Front axle of a small rail carriage; 2,000 a year. It joins a clutch to one driven wheel. x runs from the middle of the worm wheel's teeth towards the driven wheel.
- Plain bushes: 12 mm bore at x −73.3 to −65.3, 14 mm at 65.3 to 73.3. Side play at the 14 mm bush: 0.1.
- Driven wheel: 10 mm bore with a 3 mm keyway, x 73.35 to 81.5.
- Free wheel: 12 mm bore, x −81.5 to −73.5.
- Worm wheel: 12 mm bore, x −12 to 7, turns freely but stays in place.
- Clutch sleeve: 12 mm bore, x −32 to −15, slides 3.5 and turns with the axle through a 7.1 mm slot over x −25.5.
- Clutch spring: 44 N, seated at x −50.25.
- Lip seals: 12 mm at x −61.5 to −56.5, 14 mm at 20.5 to 25.5.
- The axle is fitted from the driven side, after all of these but the driven and free wheels.
- Torque 0.85 N m; 60 N on each wheel, at x ±80.

Almost everything is threaded onto this axle from one end, so the order of diameters matters most. I turn it from C45 bright bar, 12 mm stepped up to 14 on the driven side, and grind it last. Three of the four clip grooves and the seat for the sleeve's screw lie on the thin length, which passes inside the 14 mm seal. Each seal meets only a 20 degree lead-in and the ground track behind it.

Clips in 9 mm grooves hold the worm wheel and the spring. The head of an M4 screw, on a flat at x −25.5, drives the sleeve and lets it slide. The driven wheel sits against a shoulder at 73.35, and the fourth clip, in the groove at 64.15, takes the bush's other end. The clip is 1.1 thick in a 1.15 groove, so I place this groove by the clip's thickness and not by its own width: pushed back, the clip ends at 65.25, and the play is 73.35 − 65.25 − 8 = 0.1. With the groove at 64.1 it would be 0.15. A 3 mm keyway drives the wheel, and M5 threads in both ends take the wheel screws. At that fourth groove, 60 N × 15 mm on a 9 mm core is about 13 MPa.

CAD program (OpenSCAD, mm):

```openscad
// Axle, turned about z: z here is the brief's x.

$fn = 96;

POINT = 140;
OVER = 3;  // how far a cutter stands out of the face that it opens

WHEEL_FACE = 84;
WHEEL_SINK = 2.5;
SIDE_PLAY = 0.05;  // from each end of the 14 mm bush to the shoulder or pushed-back clip beside it
AXLE_D = 12;
AXLE_STEP_D = 14;
PLAY = 0.04;
HUB_FACE = 71.8;
BUSH_L = 6.5;
BUSH_FLANGE = 1.5;
// a groove's width and core, and the clip's own thickness
CLIP_T = 1.15;
CLIP_D = 9;
CLIP_PLATE = 1.1;
CLIP_XS = [-51.4, -13.25, 7.1, HUB_FACE - BUSH_L - SIDE_PLAY - CLIP_PLATE];
KEY_X = -25.5;
WHEEL_SEAT = WHEEL_FACE - WHEEL_SINK;
SHOULDER_X = HUB_FACE + BUSH_FLANGE + SIDE_PLAY;
DRIVE_BORE = 10;
AXLE_ENDS = [-WHEEL_SEAT - 0.2, WHEEL_SEAT - 0.3];
LIP_LEAD = 2.75;  // 1 mm of radius at 20 degrees
AXLE_STEP_X = 10;
EDGE = 0.2;
KEY_W = 3;
KEY_L = 6;
KEY_DEPTH = 1.6;
KEY_START = SHOULDER_X + 1.8;
PIN_SEAT = 4.7;

// Outlines are lists of [diameter, z].
function clip_groove(d, x) = [[d, x], [CLIP_D, x], [CLIP_D, x + CLIP_T], [d, x + CLIP_T]];
function lip_lead(d, x) = [[d - 2, x], [d, x + LIP_LEAD]];

AXLE = [
    each lip_lead(AXLE_D - PLAY, AXLE_ENDS[0]),
    for (k = [0:2]) each clip_groove(AXLE_D - PLAY, CLIP_XS[k]),
    each lip_lead(AXLE_STEP_D - PLAY, AXLE_STEP_X),
    each clip_groove(AXLE_STEP_D - PLAY, CLIP_XS[3]),
    [AXLE_STEP_D - PLAY, SHOULDER_X - EDGE],
    [AXLE_STEP_D - PLAY - 2 * EDGE, SHOULDER_X],
    [DRIVE_BORE - 0.02, SHOULDER_X],
    [DRIVE_BORE - 0.02, AXLE_ENDS[1] - EDGE],
    [DRIVE_BORE - 0.02 - 2 * EDGE, AXLE_ENDS[1]]
];

// A solid of revolution about z; the outline is closed on the axis.
module spun(points) {
    rotate_extrude()
        polygon([
            [0, points[0][1]],
            for (p = points) [p[0] / 2, p[1]],
            [0, points[len(points) - 1][1]]
        ]);
}

// A tapped hole from z = 0 up, with the drilled hole and its point beyond the thread.
module tapped(d, depth, pitch) {
    drill = d - pitch;
    full = depth + 2.5 * pitch;
    rotate_extrude()
        polygon([
            [0, -OVER],
            [d / 2, -OVER],
            [d / 2, depth],
            [drill / 2, depth],
            [drill / 2, full],
            [0, full + drill / 2 / tan(POINT / 2)]
        ]);
}

// A counterbore from z = 0 up.
module sunk(d, depth) {
    translate([0, 0, -OVER])
        cylinder(d = d, h = OVER + depth);
}

// A slot from z = 0 up, its end centres at the origin and at x = run.
module slotted(run, width, depth) {
    translate([0, 0, -OVER])
        linear_extrude(OVER + depth)
            hull()
                for (x = [0, run])
                    translate([x, 0])
                        circle(d = width);
}

difference() {
    spun(AXLE);

    translate([0, 0, AXLE_ENDS[0]])
        tapped(5, 8, 0.8);
    translate([0, 0, AXLE_ENDS[1]])
        rotate([180, 0, 0])
            tapped(5, 8, 0.8);

    translate([AXLE_D / 2, 0, KEY_X])
        rotate([0, -90, 0])
            sunk(7.4, AXLE_D / 2 - PIN_SEAT);
    translate([PIN_SEAT, 0, KEY_X])
        rotate([0, -90, 0])
            tapped(4, 12.5, 0.7);

    translate([DRIVE_BORE / 2, 0, KEY_START])
        rotate([0, -90, 0])
            slotted(KEY_L - KEY_W, KEY_W, KEY_DEPTH);
}
```
